- Centre piece of a small caged quadcopter. Datum: aircraft centre on the floor; x and y point at the rotors, 47.0 mm out.
- Upper frame: joint at height 30.3. Its 3 mm bosses reach 0.5 below, 25.5 out on four arms at 45°; 1.4 x 5 screws enter from below.
- Rotor units: each hangs 33.8 out, top face at 21.0, with a 3.2 mm socket 3 deep and a screw from below. Air passages of 30.4 radius stay open round what carries the units. Each unit's guard ring lies round its passage, from 28.9 to 30.3 high: 32.6 in outer radius, but 31.4 beside the arms, from 112° to 138° either side of the outward direction. There it ends, open toward the body.
- Cell: 30.5 x 20 x 8, along x, base at 17.5, loaded from below.
- Door: hooks at x ±3.3 in the +y wall, bearing at 23.2; latches at ±5 in the −y wall, at 19.4. Up to 39 N in a fall.
- Flight board: underside at 28.3, four 1.6 holes 12.1 out on x and y. Its battery socket, 6 x 3.2, hangs to 22.3 at (7.8, 13.2); a 5 mm foam pad lies below the board at (−9.2, −9.2).
- Emitters: 3 mm, along the arms at 32.7; 3.8 flanges 40.2 out.
- Two 0.6 mm leads per rotor and two 0.5 mm leads per emitter, plugs already fitted.
- Antenna: 0.6 mm wire along the arm between +x and +y, its axis at 30.65, ending 38.9 out.
- 200,000 a year.

The piece must hold a cell below and a board above, and still leave four air passages open. The belly is therefore a shell cut back round each passage, with a 0.8 mm roof between cell and board.

I mould it in PA6, parted at the joint face. Only the door's windows need slides, two in all.

Four struts, 2.5 mm wide, reach out to the rotor units. Each ends in an eye whose 3.0 mm spigot enters the unit's socket. Since the leads come with plugs on, nothing may be threaded: the strut's channel is open below, one side opens near the wall, and the wall's slot is open above. Small ribs pinch the leads in place.

The board sits on four posts; two take screws and two have locating pegs. A thin stay beside the battery's socket backs the board when the plug is pulled. At the arm ends, saddles carry the lower half of each emitter, and sprung jaws hold its flange until the upper frame goes on.

The model, in build123d:

```python
"""Lower frame."""

import math
from functools import cache
from build123d import *

PITCH = 66.5                      # between neighbouring rotors
DIAGONAL = PITCH / math.sqrt(2)   # from the centre to a rotor
CORNERS = {"front right": 45, "front left": 135, "rear left": 225, "rear right": 315}
SPLIT = 30.3                      # joint between the upper frame and all that lies below it
WALL = 0.9
DRAFT, SLIGHT_DRAFT = 1.0, 0.55   # degrees
SHUT_OFF = 4                      # degrees, where the halves of a mould shut on each other
LEAD_IN = 0.3
ARM_END = 44.5
ARM_SCREW_AT = 25.5
BAY_TURN = 45                     # the battery lies along a diagonal
SCREW_L = 5
PILOT_D, CLEAR_D, HEAD_ROOM_D, BOSS_D = 1.1, 1.6, 3.2, 3.0
PILOT_OVER = 0.7                  # a pilot hole runs on past the screw's tip
SPIGOT_H, SPIGOT_PLAY = 0.5, 0.2
RING_IN = 30.4
RING_OUT = 32.6
MARK_D, MARK_H = 1.0, 0.3         # dots on the clockwise propellers and beside their rotors
EMITTER_Z, EMITTER_AT = 32.7, 40.2
EMITTER_D = 3.0
FLANGE_D = 3.8
LEG_PITCH = 2.54
LEG_T = 0.5
BARREL_D, BARREL_END, BARREL_EDGE, SADDLE_FROM, EMITTER_PLAY = 4.6, 45.7, 0.4, 41.35, 0.15
JAW_T, JAW_L, JAW_OVER, JAW_GRIP = 0.7, 0.7, 0.8, 0.09   # two sprung jaws pinch each flange until the frames shut it in
BELLY = 17.5
ROOF = 25.9                       # of the battery bay
ROOF_TOP = ROOF + 0.8
KEEL = [(19.8, BELLY), (21, 22), (23.2, 25), (27, 27.3), (33, 28.7), (40, 29.0), (47, 29.1)]   # distance from the centre and height
HOLD_R = 23                       # the room for the board ends here
STRUT_W, STRUT_EDGE, CHANNEL_W = 2.5, 0.7, 1.0
EYE_BLEND, ROOT_BLEND = (18.4, 6), (26, 7)   # distance from the rotor at which the strut starts to widen, and radius
STRUT_TOP = [(14.9, 22.95), (20.6, 23.5), (24.3, 24.8), (28.1, 27.5), (30.7, 30.2)]   # distance from the rotor and height
STRUT_BOTTOM = [(14.9, 21.1), (20.6, 21.4), (24.3, 22.4), (28.1, 24.3), (30.7, 26.4)]
CHANNEL_TOP = [(16.6, 22.3), (20.6, 22.7), (24.3, 23.9), (28.1, 26.4), (30.7, 29.0)]
LAY_IN_FROM = 29.4                # from here to the wall one side of the strut is open
NIP_D, NIP_GRIP, CHANNEL_NIPS, GROOVE_NIPS = 0.7, 0.05, (20.6, 24.3), ((25.6, 2.5), (32.5, 0.65))   # ribs that pinch the leads
GROOVE, GROOVE_W, GROOVE_DEPTH = [(22, 1.6), (24.4, 2.5), (27, 2.5), (30.2, 0.65), (36, 0.65)], 0.6, 0.7   # along and across an arm
EYE_AT, EYE_D, EYE_TOP, EYE_FLOOR = 13.2, 5.8, 23.1, 21.9
EYE_SPIGOT_END = 18.1
ARM_SEAT = 29.0
CELL_W = 20
CELL_PLAY = 0.4
GUIDE_AT = CELL_W / 2 + CELL_PLAY + WALL / 2
GUIDES, GUIDE_BOTTOM = [(1, -11, 2), (-1, -12, -8), (-1, -2.6, 2.6), (-1, 8, 12)], 19.5   # side, from and to
KEY_RIB_AT, KEY_RIB_BOTTOM = -6, 21   # it meets a latch if the door is turned round
POST_AT, POST_D, BOARD_PEG_D = 12.1, 3.2, 1.3
STAY_D = 1.6
STAY_UNDER = (12.1, 13)
CATCH_AT = 5
CATCH_W = 3
WINDOW_H = 2.4
WINDOW_PLAY = 0.4
HOOK_AT = 3.3
HOOK_W = 2.2
HOOK_SILL = 23.2
LATCH_SILL = 19.4
TAB_NOTCH_W = 6.2
BAY_WALL_R = RING_IN + 1.05        # the bay's wall inside, from a rotor's axis
GUARD_FULL = 112
GUARD_REACH = 138
GUARD_SLIM = 31.4
PLATE_TOP = 21.0
BOARD_Z = 28.3
BOARD_T = 0.8
BOARD_TOP = BOARD_Z + BOARD_T
POWER_L = 6
POWER_W = 3.2
POWER_H = 6
POWER_AT, POWER_PLAY = (7.8, 13.2), 0.25
BARO_AT = (0, -13)
PAD_D = 5
PAD_POCKET = 0.6
ANTENNA_D = 0.6
ANTENNA_Z = 30.65
ANTENNA_CLIP_AT = 37.6
MOTOR_LEAD_D = 0.6
EMITTER_LEAD_D = 0.5


def lean(height, angle=DRAFT):
    """How far a drafted wall moves over that height."""
    return height * math.tan(math.radians(angle))


def turned(*outline):
    """A solid of revolution about z, through corners (radius, height)."""
    with BuildPart() as part:
        with BuildSketch(Plane.XZ) as section:
            Polygon(*outline, align=None)
        revolve(section.sketch, Axis.Z)
    return part.part


def post(d, root, tip, draft=DRAFT):
    """A round boss or core pin, d across at the height root, that tapers to the height tip."""
    return turned((0, root), (d / 2, root), (d / 2 - lean(abs(tip - root), draft), tip), (0, tip))


def bore(d, mouth, floor, lead=LEAD_IN):
    """A straight hole from the height mouth to the height floor, with a lead-in."""
    way = math.copysign(lead, floor - mouth)
    return turned((0, mouth), (d / 2 + lead / 2, mouth), (d / 2, mouth + way), (d / 2, floor), (0, floor))


def pin(d, root, tip, lead=LEAD_IN):
    """A straight pin from the height root to the height tip, with a lead-in."""
    way = math.copysign(lead, tip - root)
    return turned((0, root), (d / 2, root), (d / 2, tip - way), (d / 2 - lead / 2, tip), (0, tip))


def rotors(start=CORNERS["front right"]):
    """The four rotor axes, each with its x pointing outward."""
    return PolarLocations(DIAGONAL, 4, start)


def along_arm(d, start, end):
    """A cylinder on the axis of the +x emitter."""
    return Pos(start, 0, EMITTER_Z) * Rot(Y=90) * Solid.make_cylinder(d / 2, end - start)


def barrel(d, start):
    """The +x emitter's barrel, with a rounded mouth."""
    with BuildPart() as part:
        add(along_arm(d, start, BARREL_END))
        fillet(part.edges().group_by(Axis.X)[-1], BARREL_EDGE)
    return part.part


def under_barrel(width, start, end):
    """A block from the +x emitter's axis, where it is that wide, down into the joint face."""
    # Its sides lean with the step in the moulds' parting
    bottom = SPLIT - 0.5
    foot = width / 2 + lean(EMITTER_Z - bottom, SHUT_OFF)
    with BuildPart() as part:
        with BuildSketch(Plane.YZ.offset(start)) as section:
            Polygon((-foot, bottom), (foot, bottom), (width / 2, EMITTER_Z), (-width / 2, EMITTER_Z), align=None)
        extrude(section.sketch, end - start)
    return part.part


def keel():
    """The belly's outer shape before the rings cut into it."""
    with BuildPart() as part:
        with BuildSketch(Plane.XZ) as section:
            with BuildLine():
                flare = Spline(*KEEL)
                Polyline(flare @ 1, (KEEL[-1][0], SPLIT), (0, SPLIT), (0, BELLY), flare @ 0)
            make_face()
        revolve(section.sketch, Axis.Z)
    return part.part


def ring_cone(wall=0.0):
    """A rotor's air passage below the joint: it widens downward."""
    return turned((0, SPLIT + 5), (RING_IN + wall - lean(5), SPLIT + 5), (RING_IN + wall + lean(SPLIT), 0), (0, 0))


@cache
def bay_plan():
    """The battery bay's mouth."""
    with BuildSketch() as plan:
        Circle(KEEL[0][0] - WALL)
        with rotors(0):
            Circle(BAY_WALL_R, mode=Mode.SUBTRACT)
        fillet(plan.vertices(), 1)
    return plan.sketch


@cache
def bay():
    """The room for the battery, open below."""
    with BuildPart() as part:
        with BuildSketch(Plane.XY.offset(BELLY)) as plan:
            add(bay_plan())
        extrude(plan.sketch, ROOF - BELLY, taper=SLIGHT_DRAFT)
    return part.part


@cache
def hold():
    """The room for the flight board, open above; it reaches down into the flare under each arm."""
    with BuildPart() as part:
        add(turned((0, SPLIT), (0, ROOF_TOP), (KEEL[0][0] - 0.1, ROOF_TOP), (KEEL[0][0], 23.9), (KEEL[0][0] + 1.1, 23.9), (HOLD_R - lean(5), 26.1), (HOLD_R, SPLIT)))
        with rotors(0):
            add(ring_cone(WALL), mode=Mode.SUBTRACT)
    return part.part


def strut_band(upper, lower, plan):
    """What lies between two curves of the strut and inside a plan, about a rotor's axis and on its inboard side."""
    with BuildPart() as part:
        with BuildSketch(Plane.XZ) as section:
            with BuildLine():
                top, bottom = (Spline(*[(-r, z) for r, z in points]) for points in (upper, lower))
                Line(top @ 0, bottom @ 0)
                Line(top @ 1, bottom @ 1)
            make_face()
        extrude(section.sketch, EYE_D, both=True)
        extrude(plan, 2 * SPLIT, dir=(0, 0, 1), mode=Mode.INTERSECT)
    return part.part


def half_plan(half):
    """The +y half of the strut's plan, which widens into its eye and into the body's wall."""
    (eye_from, eye_r), (root_from, root_r) = EYE_BLEND, ROOT_BLEND
    with BuildSketch() as plan:
        with BuildLine():
            eye = JernArc((-eye_from, half), (1, 0), eye_r, 45)
            root = JernArc((-root_from, half), (-1, 0), root_r, -45)
            Line(eye @ 0, root @ 0)
            Polyline(eye @ 1, ((eye @ 1).X, 0), ((root @ 1).X, 0), root @ 1)
        make_face()
    return plan.sketch


@cache
def strut():
    """A strut with its wire channel, and the eye that carries a lower guard. At the wall its +y side is open, so that the leads are laid in, not threaded."""
    with BuildSketch() as plan:
        add(half_plan(STRUT_W / 2))
        mirror(about=Plane.XZ)
    with BuildSketch() as channel:
        add(half_plan(CHANNEL_W / 2))
        Rectangle(2 * RING_OUT, CHANNEL_W)
        with Locations(*[(-r, 0) for r in CHANNEL_NIPS]), GridLocations(0, MOTOR_LEAD_D - NIP_GRIP + NIP_D, 1, 2):
            Circle(NIP_D / 2, mode=Mode.SUBTRACT)
    with BuildPart() as part:
        add(strut_band(STRUT_TOP, STRUT_BOTTOM, plan.sketch))
        top = part.faces().filter_by(GeomType.EXTRUSION).sort_by(Axis.Z)[-1]
        fillet([edge for edge in top.edges() if edge.bounding_box().size.X > STRUT_EDGE], STRUT_EDGE)
        with Locations((-EYE_AT, 0)):
            add(turned((0, PLATE_TOP), (EYE_D / 2, PLATE_TOP), (EYE_D / 2, EYE_TOP - 0.3), (EYE_D / 2 - 0.3, EYE_TOP), (0, EYE_TOP)))
            add(pin(BOSS_D, PLATE_TOP, EYE_SPIGOT_END))
            add([post(HEAD_ROOM_D, EYE_TOP, EYE_FLOOR), bore(PILOT_D, EYE_SPIGOT_END, EYE_FLOOR)], mode=Mode.SUBTRACT)
        add(strut_band(CHANNEL_TOP, [(r, z - 4) for r, z in CHANNEL_TOP], channel.sketch), mode=Mode.SUBTRACT)
        with Locations((-LAY_IN_FROM, CHANNEL_W / 2, BELLY)):
            Box(4, 4, SPLIT, align=(Align.MAX, Align.MIN, Align.MIN), mode=Mode.SUBTRACT)
    return part.part


def wire_notch():
    """The slot, open above, by which the motor leads pass the wall beside a strut's root."""
    return Solid.make_box(2, CHANNEL_W, 5, Plane((-RING_IN - 1.7, CHANNEL_W / 2, ROOF_TOP + 0.05)))


def at_rotors(shape):
    """A copy at each rotor, mirrored at the clockwise ones."""
    return [place * (shape.mirror(Plane.XZ) if k % 2 else shape) for k, place in enumerate(rotors(0))]


@cache
def lead_grooves():
    # Each emitter lead lies below the joint face, where the upper frame cannot pinch it
    with BuildSketch(Plane.XY.offset(SPLIT)) as plan:
        with BuildLine():
            FilletPolyline(*GROOVE, radius=2)
            offset(amount=GROOVE_W / 2)
        make_face()
        with Locations(*GROOVE_NIPS), GridLocations(0, EMITTER_LEAD_D - NIP_GRIP + NIP_D, 1, 2):
            Circle(NIP_D / 2, mode=Mode.SUBTRACT)
        mirror(about=Plane.XZ)
    with BuildPart() as part:
        extrude(plan.sketch, GROOVE_DEPTH, dir=(0, 0, -1))
    return [Rot(Z=BAY_TURN + a) * part.part for a in range(0, 360, 90)]


def jaws(gap, top):
    """Two fingers on the joint face, with lead-ins, that grip what lies along x between them."""
    with BuildPart() as part:
        with BuildSketch(Plane.YZ) as section:
            inner, outer = gap / 2, gap / 2 + JAW_T
            Polygon((inner, SPLIT), (outer, SPLIT), (outer, top), (inner + JAW_GRIP, top), (inner, top - LEAD_IN), align=None)
            mirror(about=Plane.YZ)
        extrude(section.sketch, JAW_L / 2, both=True)
    return part.part


def wall_window(at, width, sill, height=WINDOW_H):
    """An opening through the bay's +y wall."""
    return Solid.make_box(width, 5, height, Plane((at - width / 2, DIAGONAL - BAY_WALL_R - 0.5, sill)))


def hook_windows():
    return [wall_window(side * HOOK_AT, HOOK_W + 2 * WINDOW_PLAY, HOOK_SILL) for side in (-1, 1)]


def latch_windows():
    """The two ends of the latch's long window, where its barbs catch; drawn in the +y wall."""
    width = CATCH_AT + CATCH_W / 2 + WINDOW_PLAY - TAB_NOTCH_W / 2
    return [wall_window(side * (TAB_NOTCH_W + width) / 2, width, LATCH_SILL) for side in (-1, 1)]


@cache
def make_lower_frame():
    with BuildPart() as part:
        add(keel())
        Box(2 * ARM_END, 2 * ARM_END, 100, rotation=(0, 0, BAY_TURN), mode=Mode.INTERSECT)
        with rotors(0):
            add(ring_cone(), mode=Mode.SUBTRACT)
        with BuildSketch() as guard_room:
            with rotors(0):
                add(sector(GUARD_SLIM + 0.15, GUARD_REACH + 0.4))
                add(sector(RING_OUT + 0.15, GUARD_FULL + 0.4))
        extrude(guard_room.sketch, SPLIT, mode=Mode.SUBTRACT)
        add([bay(), hold()], mode=Mode.SUBTRACT)
        add(at_rotors(strut()))
        add(at_rotors(wire_notch()) + lead_grooves(), mode=Mode.SUBTRACT)
        with PolarLocations(DIAGONAL - EYE_AT - (EYE_D + HEAD_ROOM_D - 0.6) / 4, 2, 90):
            add(post(MARK_D - 0.2, EYE_TOP, EYE_TOP + MARK_H))
        add(hook_windows(), mode=Mode.SUBTRACT)
        add([*latch_windows(), wall_window(0, TAB_NOTCH_W, BELLY, LATCH_SILL + WINDOW_H - BELLY)], rotation=(0, 0, 180), mode=Mode.SUBTRACT)

        # Battery guides, and the rib that keys the door
        with BuildSketch(Plane.XY.offset(ROOF)) as guides:
            for side, start, end in GUIDES:
                with Locations(((start + end) / 2, side * GUIDE_AT)):
                    Rectangle(end - start, WALL)
        extrude(guides.sketch, GUIDE_BOTTOM - ROOF, taper=SLIGHT_DRAFT)
        with BuildSketch(Plane.XY.offset(ROOF)) as key:
            with Locations((KEY_RIB_AT, GUIDE_AT)):
                Rectangle(WALL, DIAGONAL - BAY_WALL_R - CELL_W / 2, align=(Align.CENTER, Align.MIN))
        extrude(key.sketch, KEY_RIB_BOTTOM - ROOF, taper=SLIGHT_DRAFT)

        # The battery's socket stands down through the roof, behind a rib that keeps the cell off it; a notch in the wall lets finger and thumb pinch its plug
        with BuildSketch(Plane.XY.offset(ROOF)) as shield:
            with Locations((POWER_AT[0], GUIDE_AT)):
                Rectangle(POWER_L, WALL)
        extrude(shield.sketch, BOARD_Z - POWER_H - ROOF, taper=SLIGHT_DRAFT)
        with BuildSketch(Plane.XY.offset(ROOF - 0.1)) as opening:
            with Locations(POWER_AT):
                RectangleRounded(POWER_L + 2 * POWER_PLAY, POWER_W + 2 * POWER_PLAY, 2 * POWER_PLAY)
        extrude(opening.sketch, 2, mode=Mode.SUBTRACT)
        add(wall_window(POWER_AT[0] + POWER_PLAY, POWER_L, BELLY, BOARD_Z - POWER_H - BELLY), mode=Mode.SUBTRACT)
        with Locations(STAY_UNDER):
            add(post(STAY_D, ROOF_TOP, BOARD_Z))

        # Posts and pegs for the flight board, and the pocket for the barometer's pad
        with PolarLocations(POST_AT, 2, 90):
            add([post(POST_D, ROOF_TOP, BOARD_Z), post(POST_D, ROOF, BOARD_TOP - SCREW_L - PILOT_OVER - 0.7)])
            add(bore(PILOT_D, BOARD_Z, BOARD_TOP - SCREW_L - PILOT_OVER), mode=Mode.SUBTRACT)
        with PolarLocations(POST_AT, 2):
            add([post(POST_D - 0.8, ROOF_TOP, BOARD_Z), pin(BOARD_PEG_D, BOARD_Z, BOARD_TOP + 0.3)])
        with Locations(Rot(Z=-BAY_TURN) * Pos(*BARO_AT)):
            add(post(PAD_D + 2 * WALL, ROOF_TOP, ROOF_TOP + PAD_POCKET))
            add(bore(PAD_D + 0.2, ROOF_TOP + PAD_POCKET, ROOF_TOP), mode=Mode.SUBTRACT)

        # Seats for the arm screws
        with PolarLocations(ARM_SCREW_AT, 4, BAY_TURN):
            add([post(HEAD_ROOM_D + 0.2, 22, ARM_SEAT), bore(BOSS_D + SPIGOT_PLAY, SPLIT, SPLIT - SPIGOT_H)], mode=Mode.SUBTRACT)
            Cylinder(CLEAR_D / 2, 2 * SPLIT, mode=Mode.SUBTRACT)

        # Lower halves of the emitter barrels; behind each flange a stop stands between the emitter's legs
        with BuildPart(mode=Mode.PRIVATE) as saddle:
            add(under_barrel(BARREL_D, SADDLE_FROM, ARM_END))
            add(barrel(BARREL_D - 0.1, ARM_END - 1))
            split(bisect_by=Plane.XY.offset(EMITTER_Z), keep=Keep.BOTTOM)
            add(along_arm(EMITTER_D + EMITTER_PLAY, SADDLE_FROM - 1, BARREL_END + 1), mode=Mode.SUBTRACT)
        with PolarLocations(0, 4, BAY_TURN):
            add(saddle.part)
        with PolarLocations(EMITTER_AT - EMITTER_PLAY, 4, BAY_TURN), Locations((0, 0, SPLIT)):
            Box(WALL, LEG_PITCH - LEG_T - EMITTER_PLAY, EMITTER_Z + LEG_T - SPLIT, align=(Align.MAX, Align.CENTER, Align.MIN))

        # Jaws that keep the emitters and the antenna in place while the upper frame is off
        with PolarLocations(EMITTER_AT + JAW_L / 4, 4, BAY_TURN):
            add(jaws(FLANGE_D - JAW_GRIP, EMITTER_Z + JAW_OVER))
        with PolarLocations(ANTENNA_CLIP_AT, 1, 90 - BAY_TURN):
            add(jaws(ANTENNA_D - NIP_GRIP, ANTENNA_Z + JAW_OVER))
    return part.part


def sector(radius, half_angle):
    with BuildSketch() as sketch:
        with BuildLine():
            arc = CenterArc((0, 0), radius, -half_angle, 2 * half_angle)
            Polyline(arc @ 1, (0, 0), arc @ 0)
        make_face()
    return sketch.sketch


result = make_lower_frame()
```
